This arm carries a hoe tine directly behind its wheel unit. It passes crosswise through a 36 mm square hole in a spine that is 40 mm wide, where an M12 set bolt presses on it from above. Taking the spine's centre as datum, a vertical leg of 35 × 35 × 3 mm tube hangs from the arm's end, with its axis 45 mm out. The share runs 494 mm below the arm; it drags with 200 N, and with 650 N at a stone. A farmer should be able to move the tine 50 mm further out without losing the grip in the spine. Make 300 a year, for outdoor use.

Drag far below the arm mainly twists it: 650 × 0.494 = 321 N m at a stone. A square tube in a square hole can't turn, and a closed section is stiff in torsion. In 35 × 35 × 3 S355 the shear stress is 321,000 / (2 × 32² × 3) = 52 MPa. The tube has 0.5 mm all round in the hole, so it slides even when painted.

The arm is 140 mm long on top. From the leg's outer face it reaches through the spine and stands out 57 mm on the far side. That is the reserve for moving the tine 50 mm outward while the tube still fills the hole.

One end is sawn at 45 degrees. It meets an equal mitre on the leg, so the corner closes without a cap and is welded all round. The other end is sawn square. There are no holes, because the set bolt bears on the plain top and holds at any position.

The part in FreeCAD (millimetres):

```python
"""Short arm, from the point where its axis meets the leg's. It runs toward -x, with the spine's centre at x = -45; z is up."""

import FreeCAD as App
import Part
from FreeCAD import Vector

ARM_TUBE = (35, 35, 3, 5)
ARM = ARM_TUBE[0]
ARMS = {"Short arm": 140, "Long arm": 430, "Outreach arm": 570}


def rounded_bar(width, height, radius, start, end):
    bar = Part.makeBox(end - start, width, height, Vector(start, -width / 2, -height / 2))
    long_edges = [e for e in bar.Edges if e.BoundBox.XLength > (end - start) / 2]
    return bar.makeFillet(radius, long_edges)


def tube(section, start, end):
    width, height, wall, radius = section
    outer = rounded_bar(width, height, radius, start, end)
    inner = rounded_bar(width - 2 * wall, height - 2 * wall, radius - wall, start, end)
    return outer.cut(inner)


length = ARMS["Short arm"]

# The tube runs past the mitre, which then trims it to length
arm = tube(ARM_TUBE, ARM / 2 - length, ARM)

# 45 degree mitre through the origin: the side below z = x goes
mitre = Part.Face(Part.makePolygon([
    Vector(-2 * ARM, -ARM, -2 * ARM),
    Vector(2 * ARM, -ARM, -2 * ARM),
    Vector(2 * ARM, -ARM, 2 * ARM),
    Vector(-2 * ARM, -ARM, -2 * ARM),
])).extrude(Vector(0, 2 * ARM, 0))

result = arm.cut(mitre)
Part.show(result)
```
